In the waist of a painting robot, a greased flat harness of cables and air tubes, 30 mm wide and 21 high, arrives level under the turning floor and has to be led up through it without chafing, while the waist swings 330° and the loop below tugs at it. The floor is 16 mm thick; measured from its underside, a slot 37 mm wide and 61 long lets the harness through, two M5 threads 16 mm apart lie 8.5 mm past the slot's end, a fixed shelf passes 31.5 mm below, and the top of a fixed guard ring 30 mm below. A cable tie round the harness rests on the upper mouth and takes the pull, the cables may bend no tighter than 30 mm at their inner side, and 200 are needed a year.

The harness needs a quarter bend of rectangular section. A mould for that needs a curved core, which 200 a year won't pay for, so I print it in PA12 powder. The nylon also bears grease and rubbing.

The channel is 31 × 22 mm, half a millimetre free all round the band. With 2.5 mm walls the outside is 36 × 27, which leaves the same play in the slot's width. The channel's inner side bends at 35.5 mm. The tube hangs 27 mm below the floor, 4.5 mm clear of the shelf and 3 mm clear of the guard ring, and its upper mouth stands 17 mm above the floor, where the tie can rest on it.

Both mouths are rounded 1.5 mm inside, since the cables press there. A tab 4 mm thick reaches past the slot and takes the two M5 screws from below.

CAD program (FreeCAD, mm):

```python
"""Guide tube. A quarter bend that leads the harness up through the turning floor; origin over its lower mouth, on the floor's underside."""

import math
import FreeCAD as App
import Part
from FreeCAD import Vector

CLEAR = {3: 3.4, 4: 4.5, 5: 5.5, 6: 6.6, 8: 9, 10: 11, 12: 13.5, 16: 18}
X = Vector(1, 0, 0)
BAND = (30, 21)
GUIDE_BEND = 33
GUIDE_WALL = 2.5
GUIDE_ROUND = 5
GUIDE_PLAY = 0.5
GUIDE_TAB, GUIDE_SCREWS = (30, 18, 4), 16


def rounded(w, h, r):
    """A flat face in XY, centred on the origin, with its corners rounded."""
    x, y = w / 2, h / 2
    k = r * (1 - math.sqrt(0.5))
    points = [Vector(*p) for p in (
        (x, y - r), (x - k, y - k), (x - r, y),
        (r - x, y), (k - x, y - k), (-x, y - r),
        (-x, r - y), (k - x, k - y), (r - x, -y),
        (x - r, -y), (x - k, k - y), (x, r - y),
    )]
    edges = []
    for i in range(0, 12, 3):
        start, middle, end = points[i:i + 3]
        edges.append(Part.Arc(start, middle, end).toShape())
        edges.append(Part.LineSegment(end, points[(i + 3) % 12]).toShape())
    return Part.Face(Part.Wire(edges))


GUIDE_SIZE = [size + 2 * (GUIDE_PLAY + GUIDE_WALL) for size in BAND]
GUIDE_REACH = GUIDE_BEND + GUIDE_SIZE[1]
GUIDE_SPOTS = [(side * GUIDE_SCREWS / 2, GUIDE_REACH + GUIDE_TAB[1] / 2) for side in (1, -1)]

(w, h), (tab_w, tab_l, tab_t) = GUIDE_SIZE, GUIDE_TAB


def bend(wall):
    """The quarter bend, drawn in from the tube's outside by wall."""
    profile = rounded(w - 2 * wall, h - 2 * wall, GUIDE_ROUND - wall)
    profile.rotate(Vector(0, 0, 0), X, -90)
    profile.translate(Vector(0, 0, -h / 2))
    return profile.revolve(Vector(0, 0, GUIDE_BEND), X, 90)


tab = rounded(tab_w, 2 * tab_l, 6)
tab.translate(Vector(0, GUIDE_REACH, -tab_t))
guide = tab.extrude(Vector(0, 0, tab_t))
guide = guide.fuse(bend(0)).removeSplitter()
guide = guide.cut(bend(GUIDE_WALL)).removeSplitter()

mouths = (
    min(guide.Faces, key=lambda f: f.CenterOfMass.y),
    max(guide.Faces, key=lambda f: f.CenterOfMass.z),
)
inner_edges = [
    edge
    for mouth in mouths
    for wire in mouth.Wires
    if not wire.isSame(mouth.OuterWire)
    for edge in wire.Edges
]
guide = guide.makeFillet(1.5, inner_edges)

for x, y in GUIDE_SPOTS:
    guide = guide.cut(Part.makeCylinder(CLEAR[5] / 2, tab_t, Vector(x, y, -tab_t)))

result = guide
Part.show(result)
```
